Two posts hold up the head of the tower over a measuring machine's carriage; this is the left one. Coordinates start at the ram's axis and the beam's mid-height: x right, y back, z up.

The carriage casting has a flat back at y = 65, with M6 threads at x = -98, z = 160 and 265; its flank is at x = -115 up to z = 290. The tower head's back is also at y = 65, with M6 threads at x = -98, z = 994 and 1,012. A sheet cover lies against the post at x = -121, and its M4 screws come in at y = 59, z = 179, 452, 725 and 998. Cables cross the plane of the backs inboard of x = -80, and the lid is at z = 1,028.

The ram's belt pulls the head down with 400 N at x = -20, 25 mm behind the backs, and the counterbalance adds 103 N on the ram's axis. This post takes about 290 N of that. It rides on the carriage, so weight counts. 200 needed yearly.

The post has to offer one face to the casting and the head, and another at right angles to the cover. Standard aluminium angle has both, so it is sawn from 38.1 x 38.1 x 4.76 mm 6063-T6, drilled and tapped, with nothing milled.

One leg lies on the backs at y = 65 and reaches in to x = -82.9, short of the cables. The other runs forward along the cover and passes the casting's flank with 1.2 mm to spare. The length is 885 mm, from z = 135 to 1,020, under the lid.

On 340 mm², 290 N is under 1 MPa, to which the off-centre pull adds a few more, and even as a free-standing column the angle would buckle only near 4 kN.

Four 6.6 mm holes take the M6 screws, with some play to square the head. The cover's four M4 threads are cut straight into the 4.76 mm leg, nearly seven turns each.

The model, in CadQuery:

```python
"""Left post."""

import cadquery as cq

SHEET = 1.52  # all covers; most bends have an inner radius of one thickness
CLEAR = {3: 3.4, 4: 4.5, 5: 5.5, 6: 6.6, 8: 9, 10: 11, 12: 13.5}
BEAM_Z = 1820
TRAVEL, POSE = {"y": 1200, "x": 900, "z": 600}, {"y": 245, "x": 248, "z": 170}  # between the limit switches; from the lower one
OVERTRAVEL = {"y": 30, "x": 12, "z": 4}  # from a switch to its buffer; from full speed the drives brake in 20, 8 and 3
Z_RANGE = (-POSE["z"] - OVERTRAVEL["z"], TRAVEL["z"] - POSE["z"] + OVERTRAVEL["z"])
BUFFER_H = 17
TOWER_X = 124
TOWER_SCREW_Y, TOWER_SCREWS_Z = 59, [-94 + 273 * k for k in range(5)]
BODY_Y = (46, 65)
RAM_PADS_Z = (0, 250)
GATE_H = 60
POST, POST_WALL, POST_Z, POST_SCREW_X, POST_SCREWS_Z = 38.1, 4.76, (135, 1020), 98, (160, 265)
POST_X = TOWER_X - 2 * SHEET
TOWER_HEAD_SCREWS = (22, 40)
RAM_Z = 1292
RAM_L = round(BEAM_Z + RAM_PADS_Z[1] + GATE_H / 2 + BUFFER_H - Z_RANGE[0] - RAM_Z)  # its head meets the lower buffer
RAM_HEAD_H = 50
TOWER_HEAD_Z = RAM_Z + RAM_L + RAM_HEAD_H + Z_RANGE[1] + BUFFER_H - BEAM_Z

side = -1

back = BODY_Y[1] + POST_WALL
post = (
    cq.Workplane("XY", origin=(0, 0, POST_Z[0]))
    .polyline([
        (side * POST_X, back),
        (side * (POST_X - POST), back),
        (side * (POST_X - POST), BODY_Y[1]),
        (side * (POST_X - POST_WALL), BODY_Y[1]),
        (side * (POST_X - POST_WALL), back - POST),
        (side * POST_X, back - POST),
    ])
    .close()
    .extrude(POST_Z[1] - POST_Z[0])
)
post = (
    post.copyWorkplane(cq.Workplane("XZ", origin=(0, back, 0)))
    .pushPoints([(side * POST_SCREW_X, z) for z in (*POST_SCREWS_Z, *[TOWER_HEAD_Z + h for h in TOWER_HEAD_SCREWS])])
    .circle(CLEAR[6] / 2)
    .cutBlind(POST_WALL)
)
post = (
    post.copyWorkplane(cq.Workplane("YZ", origin=(side * POST_X, 0, 0)))
    .pushPoints([(TOWER_SCREW_Y, z) for z in TOWER_SCREWS_Z[1:]])
    .circle(4 / 2)
    .cutBlind(-side * POST_WALL)
)

result = post
```
